The live drive end of a vacuum capacitor has to be hung on insulating posts and joined to a coil, at 32 A and 5 kV peak, 13.56 MHz. Positions are from the capacitor's axis. Its end face has four M4 threads on a 40 mm circle and a 6 mm shaft; the 12 mm posts, with M4 threads, stand 26 mm above and below and 19 mm to each side. The coil's flat end takes an M6 bolt 35.1 mm up and 34.0 mm to the side away from the case wall. Earthed sheet lies 42.5 mm below the axis and 41.5 mm to the other side, and needs 8 mm of air. The capacitor weighs 0.78 kg, centred 57.5 mm from its end. Build rate: 300 a year.

Current and weight both pass through this plate, so I cut it from 3 mm copper and plate it with 10 µm of silver for good contact. It is flat: a laser makes the whole outline and every hole in one go, with no bend.

- The body is 64 x 50 mm, just enough to cover the posts. That leaves 10.5 mm of air to the floor and 16.5 mm to the wall.
- An ear 15 mm wide reaches out to the coil's bolt and gives a 12 mm washer full seating.
- The corners have the posts' 6 mm radius and the ear ends in a half circle, because sharp corners at 5 kV invite corona. Tumbling takes off the cut edge.
- A 16 mm hole passes the shaft with room to spare. Eight 4.5 mm holes take the M4 screws.
- The weight's moment, 0.44 N·m, is shared over 52 mm of post height: about 4 N a post.

The part in OpenSCAD (millimetres):

```openscad
// Tune plate. The tune capacitor's live drive end, with an ear for the coil.

$fn = 96;

CLEAR_4 = 4.5;
CLEAR_6 = 6.5;
LOAD = [-68, 35];  // the capacitors' axes: y, z
TUNE = [58, 44];
CAP_PCD = 40;
POST_D = 12;
PLATE_T = 3;
SHAFT_HOLE = 16;
POSTS = [for (u = [-26, 26], v = [-19, 19]) [u, v]];  // up, along y
COIL_Y = -7;
COIL_R = 25;
COIL_EXIT = 75;
LUG_HOLE = 7.5;
HOT_LEAD = 34;
HOT_LUG = [
    COIL_R * cos(COIL_EXIT) - (HOT_LEAD - LUG_HOLE) * sin(COIL_EXIT),
    COIL_R * sin(COIL_EXIT) + (HOT_LEAD - LUG_HOLE) * cos(COIL_EXIT)
];
EAR = [LOAD[1] + COIL_R - HOT_LUG[0] - TUNE[1], COIL_Y + HOT_LUG[1] - TUNE[0]];  // the coil's bolt on the tune plate
EAR_FILLET = 3;

function square(pitch, u = 0, v = 0) =
    [for (a = [-1, 1], b = [-1, 1]) [u + a * pitch / 2, v + b * pitch / 2]];

CAP_SCREWS = square(CAP_PCD / sqrt(2));

module holes(points, d) {
    for (p = points) translate(p) circle(d = d);
}

// Fills the notch between the plate's rounded corner and the ear's outer side.
module ear_fillet() {
    along = EAR / norm(EAR);
    across = [-along[1], along[0]];
    post = POSTS[2];  // the post beside the ear
    corner = [post * along, post * across];
    y = LUG_HOLE + EAR_FILLET;
    x = corner[0] + sqrt(pow(POST_D / 2 + EAR_FILLET, 2) - pow(y - corner[1], 2));
    rotate(atan2(EAR[1], EAR[0]))
        difference() {
            polygon([corner, [x, 0], [x, y]]);
            translate([x, y]) circle(r = EAR_FILLET);
        }
}

module outline() {
    difference() {
        union() {
            hull() holes(POSTS, POST_D);
            hull() holes([EAR * 0.4, EAR], 2 * LUG_HOLE);
            ear_fillet();
        }
        circle(d = SHAFT_HOLE);
        holes(concat(POSTS, CAP_SCREWS), CLEAR_4);
        holes([EAR], CLEAR_6);
    }
}

module plate() {
    linear_extrude(PLATE_T) outline();
}

plate();
```
